Where a servo motor's shaft leaves the front face, a ring on the shaft should throw off drips and keep dust from the bearing behind. It must not rub: the motor runs at up to 4500 rpm for 20,000 hours, and friction would cost torque.

Stations run backward from the mounting face.
- Shaft seat: 18.97 across from -4 to 1.8, ending at a step up to 20.
- Fixed front wall around it: bore 22, from -3 to 0. Behind the wall is a hollow about 41 across.
- A circlip on the shaft begins at 3.8.
- The customer's hub may touch the shaft's front shoulder at -4, and the ring must stay behind that.

Drips and dust reach it. 30,000 a year.

Without contact, only a narrow and crooked path can keep dirt out. The ring therefore has a neck inside the wall's bore and a wider rim behind the wall.

The neck is 21.5 across, which leaves 0.25 all round. The rim is 26 across and 1.2 thick, and starts 0.6 behind the wall. What creeps through the bore must turn outward there, and the rim throws it into the hollow.

The ring is 3.8 long. It seats against the shaft's step at 1.8, so nothing has to be measured when it is fitted. It ends at -2, 2 mm behind the customer's hub, and stays 2 mm clear of the circlip.

Stainless 303 withstands the drips and turns easily. The ring is turned and parted from tube, then faced on the side that seats. The 19 mm bore slips on with 0.03 for adhesive.

The model, in CadQuery:

```python
"""Slinger; z = 0 is its front end, at station -2, and z runs backward to the rim."""

import cadquery as cq

SLINGER_D = 21.5
SHOULDER_D = 19
SLINGER_L = 3.8
SLINGER_RIM_D = 26
SLINGER_RIM_T = 1.2

r, rim = SHOULDER_D / 2, SLINGER_L - SLINGER_RIM_T

# Half of the section, as (radius, z), revolved about z.
slinger = (
    cq.Workplane("XZ")
    .polyline(
        [
            (r, 0),
            (SLINGER_D / 2 - 0.2, 0),
            (SLINGER_D / 2, 0.2),
            (SLINGER_D / 2, rim),
            (SLINGER_RIM_D / 2, rim),
            (SLINGER_RIM_D / 2, SLINGER_L),
            (r, SLINGER_L),
        ]
    )
    .close()
    .revolve(360, (0, 0, 0), (0, 1, 0))
)

result = slinger
```
